A dished metal lid closes a centrifuge rotor and locks by a quarter turn. This ring sits on the lid's edge, seals it, and also acts as the spring that keeps the lock engaged. Heights are from the sealing ledge in the rotor.
- Lid edge: 129 mm diameter, 1.5 mm thick, flat near its edge, underside at 4 mm height when locked.
- Rotor: flat ledge between 126 and 132 mm diameter, with an upright wall at 132 mm.
- While being locked, the lid dips 0.3 mm further and springs back.
- It turns with the rotor at 15,060 rpm.
- Autoclaved with the lid at 121 °C for 20 minutes, many times.
- Replaceable by hand, without glue.
- 3,000 a year, plus spares.

Repeated steam at 121 °C points to silicone. I choose a soft grade, 40 Shore A, because the ring has to work as a spring over its whole circumference.

A U-shaped groove takes the lid's edge, with 1.5 mm of cover above and 2.5 mm below, so it snaps on by hand. Its floor is moulded 125 mm across, 4 mm less than the lid, so that the ring sits there stretched by 3%. With a floor of 129 mm, just like the lid, it wouldn't grip. At 121 °C silicone grows by some 2.7%, which is 3.5 mm on that diameter, and the lid by only 0.3 mm. The ring would then be 1.6 mm loose all round, more than the cover above, and could drop off. From 125 mm the floor grows to only 128.4 mm, still 0.9 mm less than the hot lid. All other diameters are 4 mm smaller too, and the stretch takes some 0.1 mm off the ring's height.

Below it hangs a tall bead, 2 mm wide at its root and 0.6 mm at its tip. Stretched on the lid but not yet squeezed, it would reach 0.8 mm below the ledge. Over its height there of 3.8 mm that is a squeeze of 21%, and 29% while the lid dips. A low, wide bead would be much stiffer for the same squeeze and harder to turn.

At speed the ring is thrown outward with some 16,000 times its weight. Its outside, 127.6 mm as moulded and 131.6 mm on the lid, leaves only 0.2 mm to the rotor's wall, which then backs it. It is pressed in one piece and stripped off the rib that forms the groove.

The model, in CadQuery:

```python
"""Rotor lid seal, drawn free. z = 0 lies 8 mm below the rotor's sealing ledge."""

import cadquery as cq

SEAL_SEAT = 8
SEAL_SQUEEZE = 0.9  # as moulded; 0.8 once the ring is stretched
STRETCH = 4  # on every diameter, so that the ring grips the lid's edge even at 121 C
SPIGOT_D = 35
DISH = [(SPIGOT_D / 2, 0.5), (26, 0.5), (44, 12), (64.5, 12)]
DISH_T = 1.5

rim, under = DISH[-1]
rim -= STRETCH / 2
over, tip = under + DISH_T, SEAL_SEAT - SEAL_SQUEEZE
bead = [(rim - 0.7, under - 1), (rim - 0.5, tip), (rim + 0.1, tip), (rim + 1.3, under - 1)]

result = (
    cq.Workplane("XZ")
    .polyline(bead)
    .lineTo(rim + 1.3, over + 1.2 - 0.8)
    .tangentArcPoint((rim + 1.3 - 0.8, over + 1.2), relative=False)
    .lineTo(rim - 1.5, over + 1.2)
    .lineTo(rim - 1.5, over)
    .lineTo(rim, over)
    .lineTo(rim, under)
    .lineTo(rim - 2.5, under)
    .lineTo(rim - 2.5, under - 1)
    .close()
    .revolve(360, (0, 0, 0), (0, 1, 0))
)
```
